The lifting deck of a 10 t cart has two lengthwise box-section members, 120 mm deep, with corners rounded to 12 mm and their facing sides 670 mm apart. Cross members are wanted between them, welded at both ends.

- They lie at ±695, ±1,035 and ±1,230 mm from the deck's middle. Removable steel hatches rest on their top faces, level with the lengthwise members.
- A fixture's foot may put 25 kN on the middle of any one of them.
- A battery 1,170 mm long must lift out between the two at ±695.
- With the deck down, covers below leave 135 mm of depth under the hatches.
- Indoors, painted with the deck.
- 120 a year.

With hinged ends, 25 kN in the middle of 670 mm makes 4.2 kN m. I use box section of 80 x 120 x 8 mm, whose section modulus is about 86,000 mm³, so the stress is roughly 49 MPa. The welded ends bring it lower still.

Strength alone would allow a lighter tube. The 120 mm depth matches the lengthwise members, so the top faces come level for the hatches. It stays inside the 135 mm available. The ends take fillet welds along the flat 96 mm of the lengthwise members' sides. Above and below, those members' rounded corners leave a groove up to 12 mm wide, which is filled with a flare weld and ground flush on top for the hatches. The 80 mm width gives the hatches a broad seat and leaves 1,310 mm between the inner pair, so the battery has 70 mm to spare at each end.

The tube is sawn square to 670 mm from S355. Welding closes both ends, so a 6 mm hole in one side lets the hot air out.

The part in build123d (millimetres):

```python
"""Deck tie, drawn along X about its own middle, with Z up; in the deck it lies crosswise."""

from build123d import *

VENT_D = 6
DECK_TUBE = (80, 120, 8, 12)
RUNNER_Y = 375
DOWN = (Align.CENTER, Align.CENTER, Align.MAX)


def outside(y):
    """Looks toward +Y; its x is -X and its y is Z."""
    return Plane((0, y, 0), x_dir=(-1, 0, 0), z_dir=(0, 1, 0))


def tube_section(tube):
    width, height, wall, radius = tube
    with BuildSketch(Plane.YZ) as sketch:
        RectangleRounded(width, height, radius)
        RectangleRounded(width - 2 * wall, height - 2 * wall, radius - wall, mode=Mode.SUBTRACT)
    return sketch.sketch


def holes(plane, points, diameter, depth):
    with Locations(plane), Locations(*points):
        Cylinder(diameter / 2, depth, align=DOWN, mode=Mode.SUBTRACT)


def vent(tube):
    holes(outside(tube[0] / 2), [(0, 0)], VENT_D, tube[2])


tube = DECK_TUBE
length = 2 * RUNNER_Y - DECK_TUBE[0]

with BuildPart() as piece:
    extrude(tube_section(tube), length / 2, both=True)
    vent(tube)

result = piece.part
```
